A roller presses on the back of a combat robot's spinner belt, and you are designing the fixed spindle it runs on. It also has to set the belt's tension: the roller's centre must be movable by at least 7 mm in all and then stay put.

The datum is the frame plate's inner face. The plate offers a single M6 thread. The roller is 26 mm long and starts 4.5 mm from the plate. It runs on two 6803 bearings, 17 mm bore and 5 mm wide, one at each end; a spacer and a sleeve fill the gaps between plate and rings. The inner rings are 19.9 mm outside, and nothing that stands still may touch the shields beyond them.

The belt loads the roller with 250 N. Tools reach it only from the free end. One a year.

With only one thread in the plate, the adjustment has to be in the spindle itself. I put the screw hole 4 mm off centre: turning the spindle moves the roller's centre by up to 8 mm, and the M6 screw then clamps it.

The spindle is turned from 7075-T6, with the eccentric hole and the flats milled. The journal is 16.99 mm, a sliding fit in the bearings. Beside the 6.6 mm hole its wall is 1.2 mm at the thinnest; an offset of 5 mm would leave 0.2.

A 19.8 mm head retains the stack and touches only the inner rings. It begins 30.5 mm from the plate, where the roller ends. The head is 7 mm long, with spanner flats 17 mm across, within reach from the free end.

The belt tries to turn the spindle with 250 N × 4 mm = 1 N m, which the screw's clamping must hold.

The model, in CadQuery:

```python
"""Idler spindle. An eccentric: turned by its flats it sets the belt's tension, and its screw clamps it to the frame."""

import cadquery as cq

RIGHT, LEFT = -1, 1
SIDES = (RIGHT, LEFT)
CLEARANCE = {3: 3.4, 4: 4.5, 5: 5.5, 6: 6.6}
RAIL_IN = 92.5
RIB_BELT_X = -75
ROLLER_L = 26
ROLLER_BEARING = (17, 19.9, 26, 5)
ECCENTRIC, SPINDLE_HEAD, SPINDLE_HEAD_L, SPINDLE_FLATS = 4, 19.8, 7, 17
ROLLER_STAND = RAIL_IN + RIB_BELT_X - ROLLER_L / 2
SPINDLE_L = ROLLER_STAND + ROLLER_L + SPINDLE_HEAD_L


def turned(profile):
    """A solid of revolution about z, from (radius, z) corners."""
    return cq.Workplane("XZ").polyline(profile).close().revolve(360, (0, 0, 0), (0, 1, 0))


SPINDLE_D = ROLLER_BEARING[0] - 0.01  # g6

r, head, neck = SPINDLE_D / 2, SPINDLE_HEAD / 2, SPINDLE_L - SPINDLE_HEAD_L
result = (
    turned([(0, 0), (r - 0.4, 0), (r, 0.4), (r, neck), (head, neck), (head, SPINDLE_L), (0, SPINDLE_L)])
    .faces(">Z")
    .workplane(origin=(ECCENTRIC, 0, SPINDLE_L))
    .hole(CLEARANCE[6])
    .faces(">Z")
    .workplane(origin=(0, 0, SPINDLE_L))
    .pushPoints([(0, side * (SPINDLE_FLATS / 2 + 2)) for side in SIDES])
    .rect(SPINDLE_HEAD, 4)
    .cutBlind(-(SPINDLE_HEAD_L - 0.8))
)
```
